Two of these, face to face, make one hollow panel of an oil radiator. Oil sinks through the panel and gives its heat to the air outside.

- Ends sit on two header tubes, 88.9 mm across (up to 1 % over), with axes 600 mm either side of the panel's middle. Oil enters and leaves there through slots 7 mm wide and 54 mm across.
- Panels stand at 40 mm pitch and need at least 25 mm of air between them.
- Four 8 mm rods cross the panels outside the long edges, 440 mm either side of the middle, and must be located there.
- Panel width up to 500 mm, without the rods.
- The joint round the edge is made by welding wheels that need 14 mm of flat land.
- 2 bar inside without permanent set; full vacuum; oil at 105 °C.
- At most 6 kg each.
- 276,000 a year.

At 276,000 a year this is a pressing from coil. I make it symmetric about both centre lines, so one die serves both sides of the panel.

The pressure decides the pattern. Eight grooves reach down to the joint plane, where they are spot welded to the twin. The widest free strip, beside the rim, is then 46.8 mm, and in 1.2 mm S235 it sees 0.2 × 46.8² / (2 × 1.2²) = 152 MPa, about 0.65 of yield. Sheet of 1.5 mm would pass 6 kg.

The form is 3.8 mm deep inside, so a panel is 10 mm thick and leaves 30 mm of air. Walls slope at 40° with 3 mm inner radii, gentle for the sheet. The grooves stop 50 mm from the ends, so oil can spread to all nine channels.

The end notches have a radius of 44.9 mm for the largest tube and cut through the rim to open the mouth. The rods sit in small ears outside the 480 mm width, which leaves the rim's flat land unbroken.

CAD program (build123d, mm):

```python
"""Half shell."""

from math import radians, tan
from build123d import *

WIDTH = 480
CENTRES = 1200  # between the headers
PANEL_T = 10
SHEET = 1.2
DEPTH = PANEL_T / 2 - SHEET  # half of the oil gap
WALL_ANGLE = 40
DIE_R = 3
RIM = 16  # to the foot of the wall, whose bend leaves 14.5 flat for the seam welder's wheels
PILLOW_R = 20
CHANNELS = 9
GROOVE = 12  # floor for the spot welds
GALLERY = 50  # the grooves stop this far from the panel's end
APEX_BACK, CORNER_BACK = 10, 42  # the panel's sloping end, behind the header's axis
TUBE_D = 88.9
SEAT_D = TUBE_D + 0.2  # leaves 0.1 between an 88.9 tube and the notch's bottom
TUBE_MAX = 89.8  # the notches take a tube that is 1% over
ROD_D, ROD_SEAT, ROD_Y = 8, 8.2, 160
EAR_W = 24  # the rods are located and tacked in ears outside the rim, so that the seam's land stays whole
UNDER = (Align.CENTER, Align.CENTER, Align.MAX)


def panel_outline(inset=0):
    apex, corner, side = CENTRES / 2 - APEX_BACK, CENTRES / 2 - CORNER_BACK, WIDTH / 2
    with BuildSketch() as outline:
        Polygon((apex, 0), (corner, side), (-corner, side), (-apex, 0), (-corner, -side), (corner, -side), align=None)
        if inset:
            offset(amount=-inset, kind=Kind.INTERSECTION)
    return outline.sketch


def pressed_form(skin):
    """A block whose top is the shell's oil side (skin = 0) or its air side (skin = SHEET)."""
    shift = skin * tan(radians(WALL_ANGLE / 2))
    channel = (WIDTH - 2 * RIM) / CHANNELS
    slope = (CORNER_BACK - APEX_BACK) / (WIDTH / 2)
    with BuildPart() as form:
        with Locations((0, 0, skin)):
            Box(CENTRES + 60, WIDTH + 80, 40, align=UNDER)
        with BuildSketch(Plane.XY.offset(skin)) as pillow:
            add(panel_outline(RIM - shift))
            fillet(pillow.vertices(), PILLOW_R + shift)
        extrude(amount=DEPTH, taper=90 - WALL_ANGLE)
        with BuildSketch(Plane.XY.offset(skin + DEPTH)):
            for k in range(1, CHANNELS):
                y = (k - CHANNELS / 2) * channel
                length = CENTRES - 2 * (APEX_BACK + slope * abs(y) + GALLERY) - GROOVE
                with Locations((0, y)):
                    SlotCenterToCenter(length, GROOVE + 2 * DEPTH / tan(radians(WALL_ANGLE)) - 2 * shift)
        extrude(amount=-DEPTH, taper=90 - WALL_ANGLE, mode=Mode.SUBTRACT)
        fillet(form.edges().group_by(Axis.Z)[-1], DIE_R + skin)
        *floors, rim = form.faces().filter_by(Plane.XY).group_by(Axis.Z)[1].sort_by(SortBy.AREA)
        fillet([edge for foot in floors + rim.inner_wires() for edge in foot.edges()], DIE_R + SHEET - skin)
    return form.part


with BuildPart() as shell:
    add(pressed_form(SHEET))
    with BuildSketch():
        add(panel_outline())
        with GridLocations(CENTRES + TUBE_MAX - SEAT_D, 0, 2, 1):
            Circle(TUBE_MAX / 2, mode=Mode.SUBTRACT)  # the tubes bottom in these notches, which open the panel's mouths
        with GridLocations(CENTRES - 2 * ROD_Y, WIDTH, 2, 2):
            SlotOverall(EAR_W, ROD_D)
        with GridLocations(CENTRES - 2 * ROD_Y, WIDTH + ROD_SEAT, 2, 2):
            Circle(ROD_SEAT / 2, mode=Mode.SUBTRACT)
    extrude(amount=2 * DEPTH, both=True, mode=Mode.INTERSECT)
    add(pressed_form(0), mode=Mode.SUBTRACT)

result = shell.part
```
